A helicopter's swashplate needs its non-turning ring. The origin is the swashplate's centre, with z up.

A ball bearing, 35 × 47 × 7, lies from z = −3.5 to 3.5 and joins this ring to the turning one inside it. The turning ring spreads out above from z = 7. The link ends on its rim sweep round about 30 from the axis, and hang down to z = 5.6. Four servo links end in balls at (±28, ±28, 0). Each ball is 9 long along y, and is held by an M3 × 16 screw that enters from outside. A guide pin with a 4 mm shoulder and a short M3 thread points to −x, and its shoulder bears at (−31, 0, 0). It stops the ring from turning.

Each link pushes or pulls along z with up to 160 N. The ring rises and falls by 12.5 and tilts by 10°. A fixed guide stands at x = −45, and fixed walls at y = ±41. Rain can reach it. We make 40 a year.

The balls are 9 long, so their bearing faces must lie at y = ±23.5. That puts them almost level with the bearing's outer edge, and the ring grows four ears at x = ±28 to carry them. Each ear has an M3 thread 8 deep, which takes the 7 mm of screw left beyond the ball.

The ring is 9 thick: 7 for the bearing, a 1 mm lip under it, and 1 mm above. The lip's opening is 44, so it bears on the outer ring only. The seat is 47.03, which leaves room for retaining compound and spares the thin bearing a press fit. The top lies 2.5 below the turning ring, and 1.1 below the link ends that pass over the ears.

At the guide pin 7.5 mm of solid metal stands outside the seat, enough for a blind thread of 4.8. The outline is the same in all four quarters. I mill it from 7075-T6, tap the side holes in a jig, and anodise it against rain.

The part in CadQuery (millimetres):

```python
"""Lower swash. The ring that stands still, with a face for each servo's link."""

import cadquery as cq

LEAD_IN = 0.4
GLUE_GAP = 0.03
PITCH = {2: 0.4, 2.5: 0.45, 3: 0.5, 4: 0.7, 5: 0.8, 6: 1}
SWASH_XY = 28
BALL_HALF = 4.5
GUIDE_PIN_X = -31


def both_sides(*half):
    """The corners of an outline that is symmetric about its second axis, from those of one side."""
    return [*half, *[(-c[0], *c[1:]) for c in half[::-1]]]


def both_flanks(*half):
    """The corners of an outline that is symmetric about its first axis."""
    return [*half, *[(c[0], -c[1], *c[2:]) for c in half[::-1]]]


def tapped(plane, spots, size, depth):
    """Tapped holes; a blind one is drilled two pitches deeper than its thread."""
    thread = cq.Workplane(plane).pushPoints(spots).circle(size / 2).extrude(depth)
    drill = cq.Workplane(plane).pushPoints(spots).circle((size - PITCH[size]) / 2).extrude(depth + 2 * PITCH[size])
    return thread.union(drill)


face, half = SWASH_XY - BALL_HALF, 4.5
quarter = [(-GUIDE_PIN_X, 4, 1), (26.5, 9.5, 3.2), (SWASH_XY + 4.5, 15, 2), (SWASH_XY + 4.5, face, 1), (17, face, 5), (7, 27.5, 20)]
corners = both_flanks(*both_sides(*quarter))
swash = cq.Workplane("XY").polyline([c[:2] for c in corners]).close().extrude(half, both=True)
for x, y, radius in quarter:
    swash = (
        swash.edges("|Z")
        .filter(lambda e: abs(abs(e.Center().x) - x) < 0.01 and abs(abs(e.Center().y) - y) < 0.01)
        .fillet(radius)
    )

# the bearing's bore, with its lead-in, and the lip below it
bore = 47 + GLUE_GAP
swash = swash.faces(">Z").workplane(origin=(0, 0, 0)).hole(44)
swash = swash.faces(">Z").workplane(origin=(0, 0, 0)).cskHole(bore, bore + 2 * LEAD_IN, 90, depth=8)

links = tapped(cq.Plane((0, face, 0), (1, 0, 0), (0, -1, 0)), [(-SWASH_XY, 0), (SWASH_XY, 0)], 3, 8)
guide_pin = tapped(cq.Plane((GUIDE_PIN_X, 0, 0), (0, 1, 0), (1, 0, 0)), [(0, 0)], 3, 4.8)
swash = swash.cut(links).cut(links.mirror("XZ")).cut(guide_pin)

result = swash
```
